We need the skeleton of a robot hand's palm, 500 a year. Take the wrist axis at the wrist flange's top face as datum.

Below, the flange offers four M3 clearance holes: 19 mm either side and 15 mm forward, and 10 mm either side and 28 mm forward. Four finger carriers bolt on from behind, on a plane 10.8 mm forward. Their centres are 10.75 and 32.25 mm either side; their knuckle axes are 137, 141, 137 and 132 mm up, from the thumb's side across. Each has four M2 threads, 7.8 mm either side of centre, 36 and 51 mm below its knuckle, and a key 9 mm wide and 1.6 mm high. Its 12 mm front motor bulges 1.3 mm past the plane, the sliding nut above that, with its rod's eye, 4.2 mm. The thumb turns in a 21 × 4 mm ball bearing, 21.5 mm to the side and 37 mm up. Its dome, 47 mm across, turns in front of that. Its drive housing bolts on from behind with three M2 screws, 24.5 and 7.5 mm to the thumb's side at 12.5 mm up and 4.5 mm at 39 mm up, and two 2 mm dowels, 16 mm to that side at 12.2 mm up and 1.5 mm at 32 mm up. A circuit board stands behind on two M2 standoffs, one on the centre line 12.5 mm up, one 32 mm to the other side and 31.5 mm up.

Thin covers fasten to the front and both sides. Every fingertip, 100 mm above its knuckle, can press with 24 N, and with 34 N for a moment. Dry indoor use.

Four tips at 34 N put 34 × (237 + 241 + 237 + 232) = 32.2 N·m on the foot. I mill the frame from 6061 plate and anodise it; one casting die would not pay at 500 a year.

The web is 4 mm thick, as deep as the thumb bearing. Two ribs 4 mm wide and 8 mm high run up from the foot to a cross beam and make the lower palm about ten times stiffer than the bare web. The weakest section is the short strip between beam and carriers, at about 140 MPa, half the yield strength of 6061-T6.

Grooves 1.7 mm deep locate the carriers' keys and clear the front motors by 0.4 mm. Open slots above them clear the front nuts.

The foot steps forward to reach the front pair of M3 screws. With the hand pushed back it turns about its rear edge, and each front screw takes about 880 N. Five posts on the front and tapped blocks at the edges take the covers' M2 screws. The top edge hole on the thumb's side sits 97 mm up, which leaves 1.9 mm of metal under the carrier's screw hole beside it. At 102 mm, level with its partner on the other side, it would run into that hole, and a screw reaching more than 4.2 mm into the frame could jam on the carrier's screw. I ask the side cover's designer to put the cover's hole at 97 mm too, 5 mm lower, with its boss and screw seat 0.4 mm further out.

The part in CadQuery (millimetres):

```python
"""Palm frame. Origin on the wrist axis, 79 mm below the flange's top face; x away from the thumb's side, y to the back, z up."""

import math
import cadquery as cq

PIN = 2
TIGHT = -0.02
SEATED = -0.01
PIN_SEAT, LEAD_IN = PIN + TIGHT, 0.3  # for an ISO 8734 dowel; chamfer at the mouth of a seat
PITCHES = {1.6: 0.35, 2: 0.4, 3: 0.5, 8.5: 0.5}  # all fixing threads in metal get medium threadlocker
THRUST_BEARING, HUB_BEARING = (3, 8, 3.5), (15, 21, 4)  # F3-8M and 6702
FLANGE_TOP = 79
SIDE_SCREW_Y = -12.8
SIDE_SCREWS = [(-47.7, 176), (-49.1, 141.5), (47.3, 181), (48.6, 166), (48.4, 122)]  # x of the head, z; the first passes under a carrier's screw at z 180
WRIST_SCREWS = [(-35.3, 84), (35.3, 84)]  # the same, for the front cover
SIDE_BOSS = 1.8
PALM_SCREWS = [(27, 118, -31), (21.5, 153, -28.6), (-21.5, 153, -28.6), (21.5, 185.5, -25.5), (-21.5, 189, -25.3)]  # x, z, y of the head
FRAME_BACK, FRAME_FRONT, FRAME_POSTS, FRAME_TOE, FRAME_FOOT_TOP = -10.8, -14.8, -22.8, -32.5, 88.2
FRAME_SPINES_X, FRAME_SPINE, FRAME_BEAM_Z = (4.7, 25), 4, (148, 156)  # ribs
FRAME_FOOT_SCREWS = [(-19, -15), (19, -15), (-10, -28), (10, -28)]
FINGER_PITCH = 21.5
KNUCKLES = {"index": (-1.5 * FINGER_PITCH, 216), "middle": (-0.5 * FINGER_PITCH, 220), "ring": (0.5 * FINGER_PITCH, 216), "little": (1.5 * FINGER_PITCH, 211)}
CARRIER_BOTTOM = -56.5
CARRIER_SCREWS, KEY_HALF, KEY_HEIGHT = [(x, z) for x in (-7.8, 7.8) for z in (-51, -36)], 4.5, 1.6  # the key lies in a groove of the frame
MOTOR_LENGTH = 35
NOSE_END = 3.5
SHIM = (6, 8, 0.2)  # between a carrier's motor and its thrust bearings
COLLAR_WIDTH = 1
SCREW_COLLAR = NOSE_END + SHIM[2] + THRUST_BEARING[2]
SCREW_SEAT = SCREW_COLLAR + COLLAR_WIDTH + THRUST_BEARING[2]
NUT_FLOOR = SCREW_SEAT + 1
THUMB_X = -21.5
THUMB_Z = 116
HOUSING_SCREWS = [(-3, -24.5), (14, -24.5), (17, 2)]
HOUSING_DOWELS = [(5.5, -24.8), (20, -5)]
THUMB_BOARD_HOLES = [(-16, 9.5), (16, -9.5)]
THUMB_BOARD_AT = (16, 101)
POST = 5.6


def back_plane(y):
    """A workplane in x and z whose extrusions run from y to the front."""
    return cq.Workplane("XZ", origin=(0, y, 0))


def block(u0, u1, v0, v1, y0, y1, radius=0):
    body = back_plane(y1).moveTo((u0 + u1) / 2, (v0 + v1) / 2).rect(abs(u1 - u0), abs(v1 - v0)).extrude(y1 - y0)
    return body.edges("|Y").fillet(radius) if radius else body


def discs(points, d, y0, y1):
    return back_plane(y1).pushPoints(points).circle(d / 2).extrude(y1 - y0)


def tapped(body, at, out, d, depth):
    """A blind thread under a face that looks along out, with its core hole three pitches deeper."""
    at, inward = cq.Vector(*at), cq.Vector(*out) * -1
    thread = cq.Solid.makeCylinder(d / 2, depth, at, inward)
    core = cq.Solid.makeCylinder((d - PITCHES[d]) / 2, depth + 3 * PITCHES[d], at, inward)
    return body.cut(cq.Workplane(obj=thread)).cut(cq.Workplane(obj=core))


def inner_face(x):
    """Where the frame meets a cover's boss, behind a side screw's head."""
    return x - math.copysign(SIDE_BOSS, x)


low, high = FRAME_BEAM_Z
frame = (
    back_plane(FRAME_BACK)
    .polyline([(-30, FLANGE_TOP), (29, FLANGE_TOP), (29, 95), (41, 112), (41, 152), (43.5, 157), (43.5, 183.5), (10, 183.5), (10, 187.5), (-32, 187.5), (-32, 184.5),
               (-43.5, 184.5), (-43.5, 138), (-34.5, 138), (-34.5, 104), (-30, 93)])
    .close()
    .extrude(FRAME_BACK - FRAME_FRONT)
)
for x, z, radius in [(29, 95, 5), (41, 112, 5), (-34.5, 138, 4), (-34.5, 104, 5), (-30, 93, 5)]:
    frame = frame.edges(cq.selectors.NearestToPointSelector((x, (FRAME_FRONT + FRAME_BACK) / 2, z))).fillet(radius)

for x, z in SIDE_SCREWS:
    frame = frame.union(block(math.copysign(40, x), inner_face(x), z - 3.5, z + 3.5, FRAME_FRONT, FRAME_BACK))
frame = (
    frame
    .union(block(*(inner_face(x) for x, _ in WRIST_SCREWS), FLANGE_TOP, FRAME_FOOT_TOP, FRAME_FRONT, FRAME_BACK))
    .union(block(-27, 27, FLANGE_TOP, FRAME_FOOT_TOP, FRAME_POSTS, FRAME_FRONT))
    .union(block(-13.5, 13.5, FLANGE_TOP, FRAME_FOOT_TOP, FRAME_TOE, FRAME_POSTS))
    .union(block(-36, 36, low, high, FRAME_POSTS, FRAME_FRONT, 3))
)
for x in FRAME_SPINES_X:
    frame = frame.union(block(x - FRAME_SPINE / 2, x + FRAME_SPINE / 2, FRAME_FOOT_TOP, low, FRAME_POSTS, FRAME_FRONT))
for x, z, _ in PALM_SCREWS:
    frame = frame.union(back_plane(FRAME_BACK).moveTo(x, z - 2.5).slot2D(5 + 5.8, 5.8, 90).extrude(FRAME_BACK - FRAME_FRONT))
    frame = frame.union(discs([(x, z)], POST, FRAME_POSTS, FRAME_FRONT))

# inner corners of the spines with the foot, the beam and the post beside them
corners = [(x + side * FRAME_SPINE / 2, z) for x in FRAME_SPINES_X for side in (-1, 1) for z in (FRAME_FOOT_TOP, low)]
corners += [(PALM_SCREWS[0][0], PALM_SCREWS[0][1] + side * POST / 2) for side in (-1, 1)]
frame = (
    frame.edges("|Y")
    .filter(lambda e: any(math.hypot(e.Center().x - x, e.Center().z - z) < 0.01 for x, z in corners))
    .fillet(2.1)
)

frame = frame.union(discs([(THUMB_X, THUMB_Z)], 25, FRAME_FRONT - 0.8, FRAME_FRONT))
for window in ((9, 21, 91, 144.5), (-24, 0, 133, 145), (29.5, 38, 128, 145)):
    frame = frame.cut(block(*window, FRAME_POSTS, FRAME_BACK, 4.2))

seat = HUB_BEARING[1] + SEATED
mouth = cq.Solid.makeCone(seat / 2 + LEAD_IN, seat / 2 - LEAD_IN, 2 * LEAD_IN, cq.Vector(THUMB_X, FRAME_BACK, THUMB_Z), cq.Vector(0, -1, 0))
frame = (
    frame
    .cut(discs([(THUMB_X, THUMB_Z)], seat, FRAME_FRONT, FRAME_BACK))  # seat of a 6702 bearing
    .cut(discs([(THUMB_X, THUMB_Z)], 19.5, FRAME_POSTS, FRAME_BACK))
    .cut(cq.Workplane(obj=mouth))
)

for x, z in KNUCKLES.values():
    bottom, half = z + CARRIER_BOTTOM, KEY_HALF + 0.025
    frame = (
        frame
        .cut(block(x - half, x + half, bottom - MOTOR_LENGTH - 0.8, z, FRAME_BACK - KEY_HEIGHT - 0.1, FRAME_BACK, 3.1))  # for the key and the front motor
        .cut(block(x - 5.2, x + 5.2, bottom + NUT_FLOOR, z, FRAME_FRONT, FRAME_BACK, 2.1))  # for the front nut
        .cut(discs([(x + dx, z + dz) for dx, dz in CARRIER_SCREWS], 2.2, FRAME_FRONT, FRAME_BACK))
    )

screws = [(THUMB_X + x, THUMB_Z + z) for x, z in HOUSING_SCREWS] + [(THUMB_BOARD_AT[0] - x, THUMB_BOARD_AT[1] + z) for x, z in THUMB_BOARD_HOLES]
dowels = [(THUMB_X + x, THUMB_Z + z) for x, z in HOUSING_DOWELS]
frame = frame.cut(discs(screws, 2, FRAME_FRONT, FRAME_BACK)).cut(discs(dowels, PIN_SEAT, FRAME_FRONT, FRAME_BACK))

for x, z, _ in PALM_SCREWS:
    frame = tapped(frame, (x, FRAME_POSTS, z), (0, -1, 0), 2, 6)
for x, z in SIDE_SCREWS + WRIST_SCREWS:
    frame = tapped(frame, (inner_face(x), SIDE_SCREW_Y, z), (x, 0, 0), 2, 5.4)
for x, y in FRAME_FOOT_SCREWS:
    frame = tapped(frame, (x, y, FLANGE_TOP), (0, 0, -1), 3, 6.8)

result = frame
```
